- Carries a small pump under the plastic tank of a spraying drone.
- Datum: the pump's centreline, x along it.
- Tank: four M4 threaded inserts in its flat floor, at x = −48 and 4, y = ±46 mm.
- Pump: four feet, 2.5 mm thick, for M3 screws from below at x = −38 and 4, y = ±32. The feet reach out to y = ±37.
- The pump weighs 0.39 kg and vibrates. Hard landings reach 3 g.
- The pump goes on first, and the M4 screws must still be within reach.
- Mud and chemicals from below.
- 2,000 a year.

The two hole patterns don't match, and the tank's screws must be reached with the pump in place. A flat adapter solves both: the M4 holes at y = ±46 lie outside the pump's feet.

The load is only 12 N in a hard landing, so threads set the thickness. At 4 mm, the M3 screws have enough aluminium to hold without nuts, which there would be no room for against the tank's floor. The M4 holes are 4.5 mm, for some play to the moulded tank.

The plate is 68 × 108 mm, with 8 mm from each M4 hole to the edge. A window of 26 × 72 mm takes out metal that carries nothing, about 20 g. It is laser-cut from 5052-H32, which bears wet chemicals well, and anodised. It needs no bend.

CAD program (CadQuery, mm):

```python
"""Pump plate. x and y are the pump's; z = 0 is the plate's underside, which rests on the pump's feet, 34 mm above its centreline."""

import cadquery as cq

M4_CLEAR = 4.5
PUMP_PLATE_T = 4
PUMP_FEET, PUMP_PLATE_HOLES = [(x, y) for x in (-38, 4) for y in (-32, 32)], [(x, y) for x in (-48, 4) for y in (-46, 46)]


def corners(x0, x1, y0, y1):
    return [(x0, y0), (x1, y0), (x1, y1), (x0, y1)]


drilled = True

window = (
    cq.Workplane("XY")
    .polyline(corners(-30, -4, -36, 36)).close()
    .extrude(PUMP_PLATE_T)
    .edges("|Z").fillet(6)
)

plate = (
    cq.Workplane("XY")
    .polyline(corners(-56, 12, -54, 54)).close()
    .extrude(PUMP_PLATE_T)
    .edges("|Z").fillet(6)
    .cut(window)
    .faces(">Z").workplane(origin=(0, 0, PUMP_PLATE_T))
    .pushPoints(PUMP_PLATE_HOLES)
    .hole(M4_CLEAR)
)
if drilled:
    plate = (
        plate.faces(">Z").workplane(origin=(0, 0, PUMP_PLATE_T))
        .pushPoints(PUMP_FEET)
        .hole(3)
    )

result = plate
```
